This cover closes an air valve's pilot end and holds its pilot seat and cylinder. Datum: spool axis on the body; z outward, y up.

- Body, 32 × 57 mm: M4 threads at x ±10, y ±22.5; supply duct at x 12.3, y -11.3.
- Piston for a 26 mm bore: 12 mm long, stroke 6, flush at rest; its back breathes through a 7.3 × 1.5 mm filter.
- Plunger: 9.4 mm flange; pad face at z 20.35 sinks 0.15 onto a 1 mm orifice under 2 N.
- Guide tube: 10.8 mm foot from z 23.5, O-ring 10.5 × 1.5, collar 14.4 mm at z 26.5 to 28.
- Plate 28.8 × 53.8 × 2.5 mm; M3 screws at x ±8.5, y ±16.
- Override at z 19.5, from above: 4.8 mm stem with O-ring, 7 mm head, spring seat y 7.5; locking plate 7 × 1 mm at y 21.
- 10 bar; 20,000 yearly.

So many seats in one piece call for moulding, in PA6-GF30, with a slide for the holes on top. Walls are 1.8 mm, and ribs stiffen the web between cylinder and coil side.

The cylinder's mouth flares to 27.2 mm, so the piston's lip seal enters unhurt. At 10 bar the piston room pushes with 531 N, 133 N on each M4 screw. The screw heads stand on the web, under the plate.

The seat's rounded crown is 1.2 mm across, so 10 bar lifts the pad with about 1.2 N against 2 N. Two drillings at right angles feed it. Each is closed by a 3 mm ball on a step, under a hot-staked lip.

The feed's O-ring, of 1.4 mm cord, lies in a 1.1 mm recess, squeezed 21%, and three pips centre it. The override's bore has no draft where its O-ring runs. Above that it widens to 5.6 mm, so the ring passes clear of the locking plate's slot.

The model, in FreeCAD:

```python
"""Pilot cover."""

import FreeCAD as App
import Part
from FreeCAD import Vector
from math import acos, atan2, copysign, cos, degrees, hypot, radians, sin, sqrt, tan

SCREWS = [(x, y) for x in (-10, 10) for y in (-22.5, 22.5)]  # M4
M4_CLEAR = 4.3
DUCT_D = 1.85
FEED_X = 12.3
FEED_Y = -11.3
COVER_W, COVER_H, COVER_R = 31.4, 56.4, 3
DRAFT = 0.5  # the sides lean in from the body
WALL, RIB, CORNER, ROOT, CORE_DRAFT = 1.8, 1.4, 0.7, 0.45, 0.7
PILOT_L = 30.5
PLATE_T, PLATE_PLAY = 2.5, 0.4  # the play of a stamped plate in its moulded seat
PLATE_W, PLATE_H, PLATE_R, PLATE_Z = 28.8, 53.8, 1.9, PILOT_L - PLATE_T
PLATE_SCREWS = [(x, y) for x in (-8.5, 8.5) for y in (-16, 16)]
PLINTH_W, PLINTH_TOP, PLINTH_Z, PLINTH_R = 10.5, 28.8, 20.2, (0.5, 2.3)  # the square pad under the button
MARK_R, MARK_W, MARK_DEPTH, MARK_ARC, TICKS = 4.6, 0.5, 0.2, (20, 72), [(0, 1.4), (90, 0.8)]  # on the pad: the latch's quarter turn
FILTER_MOUTH, FILTER_Z = 6.5, 6.6
M3_BOSS = 6.2
M3_DRILL = 2.5
M3_THREAD = 9
M3_DEPTH = 11
HEAD_ROOM = 7.6  # round the head of an M4 screw
CYLINDER_D, CYLINDER_L, WEB_Z, RIB_Z = 26, 12, 14, 22
CYLINDER_MOUTH, CYLINDER_LEAD = 27.2, 1.6  # a 20 degree lead-in, wider than the seal's lip
FILTER_SEAT = 7.5
FILTER_T = 1.5
FILTER_Y = 26
FILTER_FLOOR = 1.5
BREATHER_W, BREATHER_H = 4, 0.5
FEED_BOSS, FEED_RING_D, FEED_RING_DEPTH, PIP_D, PIP_AT = 6.5, 4.5, 1.1, 1, 2.5  # three pips centre the O-ring and keep it in
FEED_D, FEED_Z, FEED_RIB, FEED_TOP = 2.2, 15.5, 5.4, 18.1
COVER_BALL, COVER_BALL_HOLE, BALL_LEAD, BALL_BOSS, BALL_BOSS_L = 3, 2.97, 3.8, 7, 3.6  # reamed H7 and countersunk: 1% strain, which the nylon springs back from
STAKE_D, STAKE_DEPTH, STAKE_MOUTH, STAKE_T = 4, 0.6, 2, 0.7  # the hot punch's print, and the lip that it forms on a ball
BALL_AT = STAKE_DEPTH + STAKE_T + sqrt(COVER_BALL**2 - STAKE_MOUTH**2) / 2
BALL_SEAT = BALL_AT + sqrt(COVER_BALL**2 - FEED_D**2) / 2
CHAMBER_D, TUBE_BOSS_D = 11, 17.6
SEAT_D, SEAT_LAND, SEAT_CROWN, SEAT_FOOT = 1, 1.35, 0.1, 4  # the pilot seat: its crown is 1.2 across, where 10 bar lifts the pad with 1.2 N
TRANSFER_D, TRANSFER_Y = 1.5, 4  # from the plunger chamber to the piston
FEED_DRILLINGS = [((-COVER_W / 2, FEED_Y, FEED_Z), (1, 0, 0), COVER_W / 2 + FEED_X), ((0, -COVER_H / 2, FEED_Z), (0, 1, 0), (COVER_H + SEAT_D) / 2)]
PIN_Z, PIN_TOP, HEAD_D = 19.5, 32.3, 7
HEAD_H, PUSH = 5, 2.5
PIN_BORE = 4.9
PIN_BORE_TOP = 19.6
PIN_BORE_L = 5.6
PIN_WELL = 4.5
PIN_RELIEF, PIN_LEAD = 5.6, 1  # above it the O-ring passes clear of the locking plate's slot, into a 20 degree cone
TIP_D = 3
TIP_GUIDE = 3.2
TIP_Y = 4.3
PIN_FLOOR = 7.5
LOCK_Y = 21
LOCK_T = 1
LOCK_W = 7
NOTCH_AT = 1
LOCK_AT = NOTCH_AT + 0.2
LOCK_L = PLATE_Z - PIN_Z - LOCK_AT - 0.3
HAND_LIFT = 0.65
COLLAR_D, COLLAR_Z, TUBE_RING_D, TUBE_RING_Z = 14.4, 26.5, 13.2, 24.5
PAD_SINK = 0.15  # the spring presses the pad so far over the seat's crown
PLUNGER_Z = PIN_Z + TIP_D / 2 - HAND_LIFT
SEAT_Z = PLUNGER_Z + PAD_SINK


def turned(points):
    """Revolves an outline of (radius, z) about z."""
    outline = Part.makePolygon([Vector(r, 0, z) for r, z in points + points[:1]])
    return Part.Face(outline).revolve(Vector(0, 0, 0), Vector(0, 0, 1), 360)


def rounded(w, h, r):
    """A rectangle with round corners, as the arcs of an outline."""
    x, y = w / 2 - r, h / 2 - r
    return [(x, y, r, 0, 90), (-x, y, r, 90, 180), (-x, -y, r, 180, 270), (x, -y, r, 270, 360)]


def polar(r, angle):
    """The point at a radius and an angle in degrees."""
    return r * cos(radians(angle)), r * sin(radians(angle))


def outlined(arcs, z=0, inset=0):
    """A wire of arcs and the lines between them; each arc is x, y, radius, start and end, and a clockwise one is hollow."""
    curves = []
    for x, y, r, start, end in arcs:
        r -= copysign(inset, end - start)
        curves.append([Vector(x, y, z) + Vector(*polar(r, angle), 0) for angle in (start, (start + end) / 2, end)])
    edges = []
    for last, curve in zip(curves[-1:] + curves[:-1], curves):
        if last[2].distanceToPoint(curve[0]) > 1e-6:
            edges.append(Part.LineSegment(last[2], curve[0]).toShape())
        edges.append(Part.Arc(*curve).toShape())
    return Part.Wire(edges)


def drafted(arcs, start, end, draft):
    """A solid on an outline, from one z to another, whose sides lean in."""
    inset = abs(end - start) * tan(radians(draft))
    return Part.makeLoft([outlined(arcs, start), outlined(arcs, end, inset)], True, True)


def block(x, y, w, h, top):
    """A drafted block on the web, centred at a point."""
    sections = []
    for z in (WEB_Z, top):
        inset = (z - WEB_Z) * tan(radians(DRAFT))
        a, b = w / 2 - inset, h / 2 - inset
        corners = [(-a, -b), (a, -b), (a, b), (-a, b), (-a, -b)]
        sections.append(Part.makePolygon([Vector(x + u, y + v, z) for u, v in corners]))
    return Part.makeLoft(sections, True, True)


def stepped(point, way, *steps):
    """A hole from a point along a way; each step is a diameter and its depth."""
    cylinders = [Part.makeCylinder(d / 2, depth, Vector(point), Vector(way)) for d, depth in steps]
    hole = cylinders[0]
    for cylinder in cylinders[1:]:
        hole = hole.fuse(cylinder)
    return hole


def cored(point, way, d, depth):
    """A moulded hole, d across at its floor and wider at its mouth."""
    return Part.makeCone(d / 2 + depth * tan(radians(CORE_DRAFT)), d / 2, depth, Vector(point), Vector(way))


def sunk(point, way, d):
    """A 90 degree countersink, d across."""
    return Part.makeCone(d / 2, 0, d / 2, Vector(point), Vector(way))


def cover_pockets():
    """The room inside the cover's wall, less the cylinder, the bosses and the ribs: three outlines with round corners"""
    r = CORNER
    barrel, screw, feed = CYLINDER_D / 2 + WALL, M4_CLEAR / 2 + WALL, FEED_BOSS / 2
    screw_x, screw_y = SCREWS[-1]

    # Centres of the round corners
    x_side, x_boss, x_rib = COVER_W / 2 - WALL - r, screw_x - screw - r, RIB / 2 + r
    y_end, y_boss = COVER_H / 2 - WALL - r, screw_y - screw - r
    y_filter, y_feed = FILTER_Y - FILTER_FLOOR - r, FEED_Y - feed - r

    # Angles of the corners that touch the cylinder's wall: at the side, at the rib and at the feed's boss
    around = barrel + r
    side, rib = degrees(acos(x_side / around)), degrees(acos(x_rib / around))
    reach = hypot(FEED_X, FEED_Y)
    tip = degrees(atan2(FEED_Y, FEED_X) - acos((reach**2 + around**2 - (feed + r) ** 2) / (2 * reach * around)))
    tip_x, tip_y = polar(around, tip)
    turn = degrees(atan2(tip_y - FEED_Y, tip_x - FEED_X))

    upper = [
        (*polar(around, side), r, side + 180, 360),
        (x_side, y_boss, r, 0, 90),
        (screw_x, screw_y, screw, -90, -180),
        (x_boss, y_filter, r, 0, 90),
        (-x_boss, y_filter, r, 90, 180),
        (-screw_x, screw_y, screw, 0, -90),
        (-x_side, y_boss, r, 90, 180),
        (*polar(around, 180 - side), r, 180, 360 - side),
        (0, 0, barrel, 180 - side, side),
    ]
    left = [
        (-x_rib, -y_end, r, 270, 360),
        (*polar(around, 180 + rib), r, 0, rib),
        (0, 0, barrel, 180 + rib, 180 + side),
        (*polar(around, 180 + side), r, side, 180),
        (-x_side, -y_boss, r, 180, 270),
        (-screw_x, -screw_y, screw, 90, 0),
        (-x_boss, -y_end, r, 180, 270),
    ]
    right = [
        (x_rib, -y_end, r, 180, 270),
        (x_boss, -y_end, r, 270, 360),
        (screw_x, -screw_y, screw, 180, 90),
        (x_side, -y_boss, r, 270, 360),
        (x_side, y_feed, r, 0, 90),
        (FEED_X, FEED_Y, feed, -90, turn),
        (tip_x, tip_y, r, turn + 180, tip + 180),
        (0, 0, barrel, tip, -rib),
        (*polar(around, -rib), r, 180 - rib, 180),
    ]
    return [upper, left, right]


def top_holes(cover):
    """The override's bore and the breather, from the top of the pilot cover."""
    down = (0, -1, 0)
    head_room = PLINTH_TOP - (PIN_TOP - HEAD_H - PUSH - 0.3)
    for hole in (
        cored((0, PLINTH_TOP, PIN_Z), down, HEAD_D + 0.3, head_room),
        cored((0, PLINTH_TOP, PIN_Z), down, PIN_RELIEF, PLINTH_TOP - PIN_BORE_TOP - PIN_LEAD),
        Part.makeCone(PIN_BORE / 2, PIN_RELIEF / 2, PIN_LEAD, Vector(0, PIN_BORE_TOP, PIN_Z), Vector(0, 1, 0)),
        stepped((0, PIN_BORE_TOP, PIN_Z), down, (PIN_BORE, PIN_BORE_L)),
        cored((0, PIN_BORE_TOP, PIN_Z), down, PIN_WELL, PIN_BORE_TOP - PIN_FLOOR),
        cored((0, PIN_FLOOR, PIN_Z), down, TIP_GUIDE, PIN_FLOOR - TIP_Y),
        stepped((0, PLINTH_TOP, FILTER_Z), down, (FILTER_MOUTH, PLINTH_TOP - FILTER_Y), (FILTER_MOUTH / 2, PLINTH_TOP - FILTER_Y + WALL)),
    ):
        cover = cover.cut(hole)
    return cover


def pilot_moulding():
    """The pilot cover without its drillings and the filter's seat."""
    up = Vector(0, 0, 1)
    cover = drafted(rounded(COVER_W, COVER_H, COVER_R), 0, PILOT_L, DRAFT)

    # Body side: cylinder, pockets, breather notch and the seat of the feed's O-ring
    for pocket in cover_pockets():
        core = drafted(pocket, 0, CYLINDER_L, CORE_DRAFT)
        core = core.makeFillet(ROOT, [e for e in core.Edges if e.CenterOfMass.z > CYLINDER_L - 0.01])
        cover = cover.cut(core)
    ring = Part.makeCylinder(FEED_RING_D / 2, FEED_RING_DEPTH, Vector(FEED_X, FEED_Y, 0))
    for angle in (0, 120, 240):
        x, y = polar(PIP_AT, angle)
        ring = ring.cut(Part.makeCylinder(PIP_D / 2, FEED_RING_DEPTH, Vector(FEED_X + x, FEED_Y + y, 0)))
    cover = (
        cover.cut(cored((0, 0, 0), (0, 0, 1), CYLINDER_D, CYLINDER_L))
        .cut(Part.makeCone(CYLINDER_MOUTH / 2, CYLINDER_D / 2, CYLINDER_LEAD))
        .cut(Part.makeBox(BREATHER_W, 2 * WALL, BREATHER_H, Vector(-BREATHER_W / 2, CYLINDER_D / 2 - WALL / 2, 0)))
        .cut(ring)
    )
    for x, y in SCREWS:
        cover = cover.cut(cored((x, y, 0), (0, 0, 1), M4_CLEAR, WEB_Z))

    # Coil side: the recess of the plate, then ribs and bosses on the web
    hollow = drafted(rounded(COVER_W - 2 * WALL, COVER_H - 2 * WALL, COVER_R / 2), PLATE_Z, WEB_Z, CORE_DRAFT)
    seat = rounded(PLATE_W + PLATE_PLAY, PLATE_H + PLATE_PLAY, PLATE_R + PLATE_PLAY / 2)
    recess = Part.Face(outlined(seat, PLATE_Z)).extrude(up * PLATE_T)
    cover = cover.cut(hollow).cut(recess)
    across, high = COVER_W - WALL, (COVER_H - WALL) / 2
    for y in [0] + sorted({y for x, y in PLATE_SCREWS}):
        cover = cover.fuse(block(0, y, across, RIB, RIB_Z))
    boss_l = PLATE_Z - WEB_Z
    lean = boss_l * tan(radians(DRAFT))
    cover = cover.fuse(Part.makeCone(TUBE_BOSS_D / 2, TUBE_BOSS_D / 2 - lean, boss_l, Vector(0, 0, WEB_Z)))
    for (x, y), (head_x, head_y) in zip(PLATE_SCREWS, SCREWS):
        boss = Part.makeCone(M3_BOSS / 2, M3_BOSS / 2 - lean, boss_l, Vector(x, y, WEB_Z))
        boss.rotate(Vector(x, y, 0), up, degrees(atan2(head_y - y, head_x - x)))  # the cone's seam falls in the room of the head
        head = Part.makeCone(HEAD_ROOM / 2, HEAD_ROOM / 2 + lean, boss_l, Vector(head_x, head_y, WEB_Z))
        cover = cover.fuse(boss.cut(head))
    for d, y in ((PIN_BORE, PIN_FLOOR - 1), (HEAD_D, LOCK_Y - WALL)):
        cover = cover.fuse(block(0, (y + high) / 2, d + 2 * WALL, high - y, PIN_Z + d / 2 + WALL))

    # Plunger chamber, with the steps for the guide tube's O-ring and collar
    cover = cover.cut(
        turned([(0, WEB_Z), (CHAMBER_D / 2 - 0.1, WEB_Z), (CHAMBER_D / 2, TUBE_RING_Z), (TUBE_RING_D / 2, TUBE_RING_Z), (TUBE_RING_D / 2, COLLAR_Z - 0.4),
                (TUBE_RING_D / 2 + 0.25, COLLAR_Z), (COLLAR_D / 2 + 0.1, COLLAR_Z), (COLLAR_D / 2 + 0.1, PLATE_Z), (0, PLATE_Z)])
    )

    # Ribs that carry the feed, with a boss round each ball
    ball_top = FEED_Z + BALL_BOSS / 2
    cover = cover.fuse(block((BALL_BOSS_L - across) / 2, FEED_Y - RIB / 2, BALL_BOSS_L, BALL_BOSS + RIB, ball_top))
    cover = cover.fuse(block(0, BALL_BOSS_L / 2 - high, BALL_BOSS, BALL_BOSS_L, ball_top))
    half, r, nook = FEED_RIB / 2, CORNER, 0.005
    x_end, x_nook = across / 2 - r, half + nook
    low, top = FEED_Y - half, FEED_Y + half
    feed_ribs = [
        (x_end, top - r, r, 0, 90),
        (x_nook, top + nook, nook, -90, -180),
        (0, 0, half, 0, 180),
        (-x_nook, top + nook, nook, 0, -90),
        (-x_end, top - r, r, 90, 180),
        (-x_end, low + r, r, 180, 270),
        (-x_nook, low - nook, nook, 90, 0),
        (r - half, r - high, r, 180, 270),
        (half - r, r - high, r, 270, 360),
        (x_nook, low - nook, nook, 180, 90),
        (x_end, low + r, r, 270, 360),
    ]
    cover = cover.fuse(drafted(feed_ribs, WEB_Z, FEED_TOP, DRAFT))

    # The pilot seat: one core pin forms its round crown and its orifice, which the feed's drilling opens from below
    cover = cover.fuse(turned([(0, FEED_TOP), (SEAT_FOOT / 2, FEED_TOP), (SEAT_LAND / 2, SEAT_Z), (0, SEAT_Z)]))
    cover = cover.cut(stepped((0, 0, SEAT_Z), (0, 0, -1), (SEAT_D, SEAT_Z - FEED_Z - FEED_D / 4)))
    crown = [e for e in cover.Edges if e.CenterOfMass.distanceToPoint(Vector(0, 0, SEAT_Z)) < SEAT_CROWN]
    cover = (
        cover.makeFillet(SEAT_CROWN, crown)
        .cut(cored((FEED_X, FEED_Y, 0), (0, 0, 1), DUCT_D - 0.3, FEED_Z + DUCT_D / 2))
        .cut(stepped((0, TRANSFER_Y, CYLINDER_L), (0, 0, 1), (TRANSFER_D, WEB_Z - CYLINDER_L)))
    )
    for x, y in PLATE_SCREWS:
        cover = cover.cut(cored((x, y, PLATE_Z), (0, 0, -1), M3_DRILL - 0.3, M3_DEPTH))

    # The pad under the button, and the slot of the locking plate
    pad = rounded_pad()
    dial = App.Placement(Vector(0, PLINTH_TOP, PIN_Z), App.Rotation(Vector(0, 0, 1), Vector(1, 0, 0), Vector(0, 1, 0)))
    start, end = MARK_ARC
    inner, outer = MARK_R - MARK_W / 2, MARK_R + MARK_W / 2
    mark = [
        (0, 0, outer, start, end),
        (*polar(MARK_R, end), MARK_W / 2, end, end + 180),
        (0, 0, inner, end, start),
        (*polar(MARK_R, start), MARK_W / 2, start + 180, start + 360),
    ]
    mark = Part.Face(outlined(mark)).extrude(up * -MARK_DEPTH)
    mark.Placement = dial
    cover = cover.fuse(pad).cut(mark)
    for angle, length in TICKS:
        tick = Part.makeBox(length, MARK_W, MARK_DEPTH, Vector(MARK_R - MARK_W, -MARK_W / 2, -MARK_DEPTH))
        tick.Placement = dial.multiply(App.Placement(Vector(0, 0, 0), App.Rotation(up, angle)))
        cover = cover.cut(tick)
    lock_w, lock_t = LOCK_W + PLATE_PLAY, LOCK_T + 0.2
    cover = cover.cut(
        Part.makeBox(lock_w, lock_t, LOCK_L, Vector(-lock_w / 2, LOCK_Y + LOCK_T / 2 - lock_t / 2, PIN_Z + LOCK_AT))
    )
    return top_holes(cover)


def rounded_pad():
    """The square pad under the button, with its lower and upper corners rounded."""
    pad = Part.makeBox(PLINTH_W, WALL, PLINTH_W, Vector(-PLINTH_W / 2, PLINTH_TOP - WALL, PLINTH_Z - PLINTH_W / 2))
    for r, side in ((PLINTH_R[1], 1), (PLINTH_R[0], -1)):
        z = PLINTH_Z + side * PLINTH_W / 2
        corners = [
            e for e in pad.Edges
            if abs(e.CenterOfMass.z - z) < 0.01 and abs(abs(e.CenterOfMass.x) - PLINTH_W / 2) < 0.01
        ]
        pad = pad.makeFillet(r, corners)
    return pad


def pilot_drillings(cover):
    """The feed, drilled and reamed before its balls are staked in, and the threads of the plate's screws"""
    for start, way, depth in FEED_DRILLINGS:
        cover = cover.cut(stepped(start, way, (COVER_BALL_HOLE, BALL_SEAT), (FEED_D, depth))).cut(sunk(start, way, BALL_LEAD))
    for x, y in PLATE_SCREWS:
        cover = cover.cut(stepped((x, y, PLATE_Z), (0, 0, -1), (3, M3_THREAD), (M3_DRILL, M3_DEPTH)))
    return cover


cover = pilot_drillings(pilot_moulding())
# The filter and the balls lie under hot-staked lips
cover = cover.cut(stepped((0, FILTER_Y, FILTER_Z), (0, 1, 0), (FILTER_SEAT, FILTER_T)))
for start, way, depth in FEED_DRILLINGS:
    lip = stepped(Vector(start) + Vector(way) * STAKE_DEPTH, way, (COVER_BALL_HOLE, STAKE_T))
    cover = cover.fuse(lip).cut(stepped(start, way, (STAKE_D, STAKE_DEPTH), (STAKE_MOUTH, BALL_SEAT)))

result = cover.removeSplitter()
Part.show(result)
```
